In a toy claw, a ram on the centre line opens two fingers through a pair of short links. Design the link; one shape must serve both sides.

Measure forward from the knuckles, and outward from the centre line. The ram's pin is a sleeve 4 mm in diameter, and always runs 4.6 mm out. The finger's pin is an M3 screw. With the claw open, both pins are 15 mm forward, the finger's 15.1 mm out. With it shut, the ram's pin is 15.1 mm back, and the finger's 4.8 mm back and 6.2 mm out.

The ram could go on past the open position, and 5.6 mm later the linkage would lock at dead centre. The links themselves should prevent this. The ram may then push each of them forward with 13 N.

Open, the pins lie 15.1 - 4.6 = 10.5 mm apart, and the shut position gives the same, so that is the length between holes. They are 3.2 mm for the screw and 4.2 mm for the sleeve. An 8 mm width leaves 1.9 mm of wood beside the larger one.

The stop is a square heel on the ram's end. It reaches 4.6 mm past the sleeve's centre, exactly to the centre line when the link stands square, and there it meets the heel of the other link. It lies on the rear side only, 3.5 mm deep. Seen from the sleeve, its rear corner trails the link's axis by over 30°, so it still moves inward as the link reaches square, and blocks any further turn. At 13 N the heels press with about 13 x 10.5 / 3 = 46 N, at the end of their flat faces.

Laser-cut 2.5 mm plywood can be turned over for the other side. The heel's corners are rounded by 0.5 mm.

CAD program (CadQuery, mm):

```python
"""Claw link. Origin on the finger's pin. With the claw open the links stand square to the plunger, and their heels meet on its line."""

import cadquery as cq

PLY = 2.5  # laser-grade basswood plywood; it varies by 0.2
PIVOT_HOLE = 3.2
LINK, LINK_W = 10.5, 8
HEEL, HEEL_R = 3.5, 0.5  # depth on the rear side, and radius of the corners
LINK_PIN_Y = 4.6
SLEEVE_HOLE = 4.2

heel = cq.Workplane("XY", origin=(LINK, -HEEL, 0)).box(
    LINK_PIN_Y, HEEL, PLY, centered=False
)

link = (
    cq.Workplane("XY")
    .center(LINK / 2, 0)
    .slot2D(LINK + LINK_W, LINK_W)
    .extrude(PLY)
    .union(heel)
    .edges("|Z and >X")
    .fillet(HEEL_R)
)

link = (
    link.faces(">Z")
    .workplane(origin=(0, 0, PLY))
    .hole(PIVOT_HOLE)
    .faces(">Z")
    .workplane(origin=(LINK, 0, PLY))
    .hole(SLEEVE_HOLE)
)

result = link
```
